Behind the pivot of a balanced lifting arm, two parallel 8 mm plates carry the counterweights and take the lift cylinder's pull. They must be held exactly 50 mm apart at two places, 275 and 500 mm behind the pivot, where each plate has an 11 mm hole for an M10 screw 20 mm long, tightened to about 27 kN. At the first place, an arm tube ends at 250 mm and the cylinder's rod eye begins at 305 mm. The yearly need is 120.

The piece works as a spacer under clamp load, so its end faces decide the diameter. A 20 mm bar with 0.5 mm chamfers bears on the plate between 11 and 19 mm, an area of 188 mm². At 27 kN that is 143 MPa, safe in S235. A 16 mm bar would leave 82 mm² and 330 MPa, and the face would crush and the screw lose its tension.

At 275 mm the bar keeps 15 mm from the arm tube and 20 mm from the rod eye.

It is turned and faced to 50 mm from round bar. One M10 thread runs right through: each screw uses 12 mm of it, and a through hole drills and taps in one pass without a blind end to clear.

CAD program (CadQuery, mm):

```python
"""Tail stay."""

import cadquery as cq

BAR_W = 50
STAY_D = 20

d = STAY_D
length = BAR_W
thread = 10

result = (
    cq.Workplane("XY")
    .circle(d / 2)
    .extrude(length / 2, both=True)
    .faces("|Z")
    .edges()
    .chamfer(0.5)
    .faces(">Z")
    .workplane()
    .hole(thread)
)
```
